This cover closes a toy robot's head round its solar panel and holds the two plug-in contacts for the motor's leads; places are given backwards and upwards from the axis of the head base's round belly. The panel is 38 mm wide and runs from -28 to 17 mm with its top 13.5 mm up; the base is 45.4 mm wide, with a front flange 1.5 mm thick whose top is 10 mm up and whose edge is at -28.5 mm, and ear pegs pass through the cover at (1.2, -1.2) in 4.6 mm holes. At (28, 10) on each side a coil spring, 6.0 mm across and 5.2 mm long when fitted, presses a lead's ring (0.3 mm thick, 4.3 mm hole) with 2.1 N and sits on a cap's post, which is 4.4 mm thick there and grips a 4.8 mm bore by ribs 5.0 mm across; a child swaps the rings by hand, and 200,000 are needed yearly.

A single ABS moulding frames the panel and carries the contacts, so the springs have fixed seats without extra brackets.

The window is 39.4 x 46.4 mm, 0.7 mm clear of the panel all round, in a top 1.6 mm thick. Four ribs under the brow end in hooks that reach 2 mm under the base's flange. The cover hooks in there and swings down, and the ear pegs then lock its side skirts, so no screw is needed.

At the rear, each contact is a pair of 9.5 mm barrels with a gap of 5.5 mm, which is the spring's 5.2 mm plus the ring. A cone 0.5 mm high on the inner barrel clicks into the ring's hole; the spring gives way when the ring is pushed in or tugged out. The outer barrel has the 4.8 mm bore for the cap's post.

The mould parts under the top plate, with side cores for the ear holes and the bores in the barrels.

The model, in build123d:

```python
"""Head frame. The grey frame round the panel, with the ribbed brow, the two skirts and the barrels of the contacts."""

import math
from build123d import *

LEAD = 0.4  # bevel on the front and side edges of the top
DRAFT = 1.0
DEEP_DRAFT = 0.6
HEAD_X, HEAD_TOP, HEAD_WALL = 24.5, 13, 1.6
BROW_Y, BROW_BOW, HEAD_REAR = -34.5, 1.5, 23
SKIRT = ((BROW_Y + 0.4, 9), (-17, 6), (-15, -2.5), (4, -2.5), (16, 1.5), (HEAD_REAR, 9))
BROW_RIBS, BROW_RIB_T, HOOK_L = (3.7, 14.6), 1.4, 2
PANEL, PANEL_Y, PANEL_GAP = (38, 45, 2.5), -5.5, 0.7
BASE_TOP = 10
BASE_WALL = 1.5
BASE_FRONT = -28.5
EAR_AT = (1.2, -1.2)
CONTACT_AT, CONTACT_D, CONTACT_X = (28, 10), 9.5, (11, 15.5, 21)  # inner boss, spring gap, outer ring
CAP_POST = 4.8
CAP_POST_END = 17
CONTACT_PIP, CONTACT_CORE = (4.2, 0.5), (2.4, 12.5)  # the low cone that a terminal's ring clicks on, and the hole that cores it
BARREL_CROWN, BARREL_SEAM = 0.2, (13.4, 0.25)  # draft on the barrels' ends; place and depth of the line round the inner one
PEG_HOLE_L, SKIRT_HOLE = 4, 4.6  # an ear's peg is stepped, so that its end passes the skirt unharmed
SPRING_D = 6.0
UP = (Align.CENTER, Align.CENTER, Align.MIN)


def level(z):
    return Plane.XY.offset(z)


def outline(points, plane=Plane.XY, radius=0):
    with BuildSketch(plane) as sketch:
        with BuildLine():
            Polyline(*points, close=True)
        make_face()
        if radius:
            fillet(sketch.vertices(), radius)
    return sketch.sketch


def span(x0, x1, y0, y1):
    return [(x0, y0), (x1, y0), (x1, y1), (x0, y1)]


def turned(profile):
    """A half section of (radius, z) points, to revolve about z."""
    return outline(profile, Plane.XZ)


def raise_to(sketch, height, lean=0.0, mode=Mode.ADD):
    """Extrudes a level sketch up or down; with an angle of draft it narrows on its way."""
    way = (0, 0, math.copysign(1, height))
    for face in sketch.faces():
        with BuildPart() as feature:
            extrude(face, abs(height), dir=way)
            if lean:
                draft(feature.faces().sort_by(Axis.Z)[1:-1], Plane(face.center(), z_dir=way), lean)
        add(feature.part, mode=mode)


def slope(length, lean=DRAFT):
    return length * math.tan(math.radians(lean))


WINDOW = (PANEL[0] / 2 + PANEL_GAP, PANEL_Y - PANEL[1] / 2 - PANEL_GAP, PANEL_Y + PANEL[1] / 2 + PANEL_GAP)
FRAME_UNDER = HEAD_TOP - HEAD_WALL
LIP_Z, HOOK_TOP = BASE_TOP - 0.5, BASE_TOP - BASE_WALL - 0.1

half, front, rear = WINDOW
(y, z), (inner, gap0, gap1), r = CONTACT_AT, CONTACT_X, CONTACT_D / 2
with BuildPart() as frame:
    with BuildSketch(level(FRAME_UNDER)):
        with BuildLine():
            ThreePointArc((-HEAD_X, BROW_Y), (0, BROW_Y - BROW_BOW), (HEAD_X, BROW_Y))
            Polyline((HEAD_X, BROW_Y), (HEAD_X, HEAD_REAR), (inner + 1, HEAD_REAR), (inner + 1, y), (-inner - 1, y), (-inner - 1, HEAD_REAR), (-HEAD_X, HEAD_REAR), (-HEAD_X, BROW_Y))
        make_face()
        add(outline(span(-half, half, front, rear)), mode=Mode.SUBTRACT)
    extrude(amount=HEAD_WALL)
    chamfer(frame.faces().sort_by(Axis.Z)[-1].outer_wire().edges().filter_by(lambda e: e.center().Y < 0), LEAD)
    raise_to(outline(span(1 - HEAD_X, HEAD_X - 1, front - 1.2, front), level(FRAME_UNDER)), LIP_Z - FRAME_UNDER)
    with BuildPart(mode=Mode.PRIVATE) as side:
        # skirt, with the lobe that the ear's peg goes through
        with BuildSketch(Plane.YZ.offset(HEAD_X - HEAD_WALL - 1)):
            add(outline([(BROW_Y, FRAME_UNDER), *SKIRT, (HEAD_REAR, FRAME_UNDER)]))
            with Locations(EAR_AT):
                Circle(SKIRT_HOLE / 2 + 1.9)
        extrude(amount=HEAD_WALL + 2)
        raise_to(outline(span(HEAD_X - HEAD_WALL, HEAD_X, -60, 60), level(FRAME_UNDER)), -20, DEEP_DRAFT, Mode.INTERSECT)
        # brow ribs, whose tips hook under the base, and the corner gusset
        for x in BROW_RIBS:
            tip = BROW_Y - BROW_BOW * (1 - (x / HEAD_X) ** 2) + 0.4
            rib = [(tip, FRAME_UNDER), (tip + 0.8, HOOK_TOP + 0.4), (front - 1, HOOK_TOP - 1.6), (BASE_FRONT + HOOK_L, HOOK_TOP - 1.2), (BASE_FRONT + HOOK_L, HOOK_TOP), (front, HOOK_TOP), (front, FRAME_UNDER)]
            with BuildPart():
                extrude(outline(rib, Plane.YZ.offset(x)), BROW_RIB_T, both=True)
                raise_to(outline(span(x - BROW_RIB_T / 2, x + BROW_RIB_T / 2, -60, 0), level(FRAME_UNDER)), -10, DRAFT, Mode.INTERSECT)
            raise_to(outline(span(x - 2, x + 2, front - 3.2, front - 0.5), level(FRAME_UNDER), 0.6), HOOK_TOP + 0.2 - FRAME_UNDER)
        raise_to(outline(span(HEAD_X - 6, HEAD_X - 1, front - 3.2, front - 0.5), level(FRAME_UNDER)), HOOK_TOP + 0.4 - FRAME_UNDER)
        # contact barrels, on arms from the frame
        crown, seat, (seam, deep), (pip, high) = BARREL_CROWN, SPRING_D / 2, BARREL_SEAM, CONTACT_PIP
        boss = [(0, inner), (r - 1.6, inner + crown), (r, inner + 1.6), (r, seam - deep), (r - deep, seam), (r, seam + deep), (r, gap0 - crown), (seat, gap0),
                (pip / 2, gap0), (pip / 2 - 1.4 * high, gap0 + high), (0, gap0 + high)]
        with Locations(Plane((0, y, z), x_dir=(0, 1, 0), z_dir=(1, 0, 0))):
            add(Solid.revolve(turned(boss).face(), 360, Axis.Z))
            add(Solid.revolve(turned([(0, gap1), (seat, gap1), (r, gap1 + crown), (r, HEAD_X - crown), (seat, HEAD_X), (0, HEAD_X)]).face(), 360, Axis.Z))
        for x0, x1 in ((inner + 0.6, gap0 - 0.3), (gap1 + 0.3, HEAD_X - 0.5)):
            raise_to(outline(span(x0, x1, HEAD_REAR - 1, y - 2), level(z)), HEAD_TOP - z, DRAFT)
        raise_to(outline(span(0, inner + 1.6, HEAD_REAR - 1, y), level(z)), FRAME_UNDER - z)
        for d, x in ((CAP_POST, CAP_POST_END), CONTACT_CORE):
            with Locations(Plane((x, y, z), z_dir=(1, 0, 0))):
                Cylinder(d / 2, HEAD_X, align=UP, mode=Mode.SUBTRACT)
        with Locations(Plane((HEAD_X, *EAR_AT), z_dir=(1, 0, 0))):
            Cylinder(SKIRT_HOLE / 2, 2 * PEG_HOLE_L, mode=Mode.SUBTRACT)
        mirror(about=Plane.YZ)
    add(side.part)
    raise_to(outline(span(-half, half, front - slope(HEAD_TOP - LIP_Z), front + 5), level(HEAD_TOP)), LIP_Z - HEAD_TOP, DRAFT, Mode.SUBTRACT)

result = frame.part
```
